- Covers the low air return in the cabin wall of an air shower, and keeps the pre-filter in its recess.
- Air drawn through it: 865 m³/h, with little loss.
- Datum: the pre-filter's centre, on the face of the wall's cover plate, 243 mm above the floor.
- Pre-filter: frame 560 wide × 360 high, with 536 × 336 of open mat. It stands 6.2 mm proud of the plate.
- Four posts tapped M5 stand 6.5 mm proud, at ±302 mm across and ±175 mm in height.
- The pre-filter is washed monthly, so the grille must come off from the cabin.
- Shoes knock against it; fingers should stay off the mat. It is wiped daily with 70 % isopropanol.
- Room: the plate's own screw heads begin 210 mm below the datum, 250 mm above it and 410 mm to each side.
- 400 needed a year.

Air must pass freely, while shoes and fingers stay off the filter. I use a shallow tray of 1.2 mm 304 stainless, which stands daily isopropanol without a coating.

It has 160 slots of 60 × 6 mm in 8 columns and 20 rows. They cover 536 × 329 mm, nearly the whole open mat. Their area is about 0.056 m², so 0.24 m³/s passes at 4.3 m/s. A slot 6 mm wide is too narrow for a finger.

The laser cuts slots, screw holes and outline in one pass, so there is no tool to buy. The edges are then folded on a brake.

The tray is 640 × 410 mm with a rim 7.5 mm deep. The rim stiffens the edge and ends 0.2 mm from the cover plate, so a kick soon lands it on the plate instead of bending the corners. On its posts the sheet lies 0.3 mm in front of the pre-filter's frame and keeps it in without a clip. Four 5.5 mm holes take the screws.

The part in CadQuery (millimetres):

```python
"""Return grille.

The origin is the middle of its front face, 7.7 mm in front of the brief's datum; x runs across, y up and z toward the wall.
"""

import cadquery as cq

SKIN = 1.2
CORNER_GAP = 0.2  # between the walls of a folded pan
GRILLE_L, GRILLE_H, GRILLE_DEEP = 640, 410, 7.5
SLOT_L, SLOT_W, SLOT_PITCH, SLOT_GRID = 60, 6, (68, 17), (8, 20)
GRILLE_PITCH = (604, 350)
CLEAR = {3: 3.2, 3.5: 4, 4: 4.5, 4.8: 5.5, 5: 5.5, 6: 6.6, 8: 8.2}
BOTH = (1, -1)


def channel(plane, t, w, h, r):
    """The section of a folded channel, r being its inside radius."""
    x, bend = w / 2, r + t
    return (
        cq.Workplane(plane)
        .moveTo(-x, h)
        .lineTo(-x, bend)
        .tangentArcPoint((-x + bend, 0), relative=False)
        .lineTo(x - bend, 0)
        .tangentArcPoint((x, bend), relative=False)
        .lineTo(x, h)
        .lineTo(x - t, h)
        .lineTo(x - t, bend)
        .tangentArcPoint((x - bend, t), relative=False)
        .lineTo(-x + bend, t)
        .tangentArcPoint((-x + t, bend), relative=False)
        .lineTo(-x + t, h)
        .close()
    )


def pan(w, l, h, t, r=None):
    """Sheet on z = 0 with four walls folded up, and a relief in each corner."""
    r = r or t
    relief = r + 1.5 * t

    def walled(plane, across, along):
        walls = (
            cq.Workplane(plane)
            .pushPoints([(s * (across - t) / 2, (h + relief) / 2) for s in BOTH])
            .rect(t, h - relief)
            .extrude(along / 2 - t - CORNER_GAP, both=True)
        )
        return channel(plane, t, across, h, r).extrude(along / 2 - relief, both=True).union(walls)

    return walled("XZ", w, l).union(walled("YZ", l, w))


screw_holes = cq.Workplane("XY").rarray(*GRILLE_PITCH, 2, 2).circle(CLEAR[5] / 2).extrude(SKIN)
slots = cq.Workplane("XY").rarray(*SLOT_PITCH, *SLOT_GRID).slot2D(SLOT_L, SLOT_W).extrude(SKIN)

result = pan(GRILLE_L, GRILLE_H, GRILLE_DEEP, SKIN).cut(screw_holes).cut(slots)
```
